A thumb presses this key through a round-ended opening, 6.3 x 3.8 mm, in the side wall of a dashboard device. Measured outward from the device's centre plane at the key's middle, the wall's inner seat is at 27.9 mm and its outside near 31.0, leaning 4° and turned 5°. The switch's plunger, 2.6 x 1 mm, ends at 25.65; it clicks at 1.6 N, moves 0.25 mm and acts through a rubber buffer of 4 x 2.4 x 1 mm. Fixed stops, one 3.3 mm to each side of the key's middle, wait at 24.95 and take a 50 N push. Above the key the wall offers a flat at 26.6, starting 14.7 mm up, with an upright rib 1.2 mm thick from 16.15 mm up. The wall comes down over the switch in assembly. The key must not rattle or fall out at -20 to 70 °C, and 20,000 are made yearly.

Cap, spring and anchor are one PC-ABS moulding from a two-plate mould, so there is no separate spring to fit. Two arms, 1.2 x 1.1 mm, run up to the anchor, whose slot straddles the wall's rib; the rib is then staked over it. With E at 2,350 MPa the pair gives about 0.6 N/mm, little beside the switch's 1.6 N. At the stop they are bent 0.55 mm, about 0.4% strain.

The back is moulded at 25.5 mm, so the plunger holds the key out by 0.15 mm and takes up the rattle. A flange of 8.6 x 5.2 mm is larger than the opening and keeps the key in. It also meets the stops. A pocket 1 mm deep takes the buffer flush. The lower back edge is cut at 45°, so the key rides over the plunger as the wall comes down. The tip is slanted like the wall and stands about 0.65 mm proud.

CAD program (build123d, mm):

```python
"""Left key. The origin lies at the key's middle, 26.6 mm out from the device's centre plane; X points to the device's front, Y up and Z outward."""

from build123d import *

DRAFT = 1
ROOT_R = 0.4
LEFT_KEY = dict(side=-1, wide=6, high=3.5, tip=31.5)
TIP_TURN, TIP_LEAN = 5, 4  # the tip follows the wall
KEY_SEAT = 27.9
KEY_FLOAT = 0.3
FLANGE_W, FLANGE_H, FLANGE_T, KEY_LEAD_IN = 8.6, 5.2, 2.1, 0.7
ARM_W, ARM_T, ARM_PITCH, ARM_ROOT, ANCHOR_H, YOKE_H = 1.2, 1.1, 4.4, 14.7, 3.6, 1.4  # root: above the key's middle
STAKE_T = 1.2
STAKE_PLAY = 0.05
BUFFER_W, BUFFER_H, BUFFER_T, BUFFER_R, BUFFER_ROOM = 4, 2.4, 1, 0.5, 0.15
KEY_BACK = KEY_SEAT - KEY_FLOAT - FLANGE_T
ANCHOR_X = KEY_BACK + ARM_T


def key(side, wide, high, tip):
    with BuildPart() as cap:
        with BuildSketch():
            SlotOverall(wide, high)
        extrude(amount=tip - ANCHOR_X + 1, taper=DRAFT)
        split(bisect_by=Plane(Location((0, 0, tip - ANCHOR_X), (-TIP_LEAN, -side * TIP_TURN, 0))), keep=Keep.BOTTOM)
        fillet(cap.faces().sort_by(Axis.Z)[-1].edges(), 0.4)
        with BuildSketch():  # flange
            RectangleRounded(FLANGE_W, FLANGE_H, 0.8)
        extrude(amount=FLANGE_T - ARM_T, taper=DRAFT)
        with BuildSketch() as frame:  # two spring arms, and the anchor that straddles the wall's rib
            RectangleRounded(FLANGE_W, FLANGE_H, 0.8)
            Rectangle(ARM_PITCH + ARM_W, ARM_ROOT + ANCHOR_H, align=(Align.CENTER, Align.MIN))
            with Locations((0, FLANGE_H / 2)):
                RectangleRounded(ARM_PITCH - ARM_W, ARM_ROOT - FLANGE_H / 2, 2 * ROOT_R, align=(Align.CENTER, Align.MIN), mode=Mode.SUBTRACT)
            with Locations((0, ARM_ROOT + YOKE_H)):
                Rectangle(STAKE_T + 3 * STAKE_PLAY, ANCHOR_H, align=(Align.CENTER, Align.MIN), mode=Mode.SUBTRACT)
            fillet(frame.vertices().filter_by(lambda v: abs(abs(v.X) - (ARM_PITCH + ARM_W) / 2) < 0.01), ROOT_R)
        extrude(amount=-ARM_T)
        split(bisect_by=Plane(Location((0, KEY_LEAD_IN - FLANGE_H / 2, -ARM_T), (-45, 0, 0))))  # rides over the plunger as the wall comes down
        with BuildSketch(Plane.XY.offset(-ARM_T)):  # pocket for the buffer
            RectangleRounded(BUFFER_W + 2 * BUFFER_ROOM, BUFFER_H + 2 * BUFFER_ROOM, BUFFER_R)
        extrude(amount=BUFFER_T, taper=DRAFT, mode=Mode.SUBTRACT)
    return cap.part


result = key(**LEFT_KEY)
```
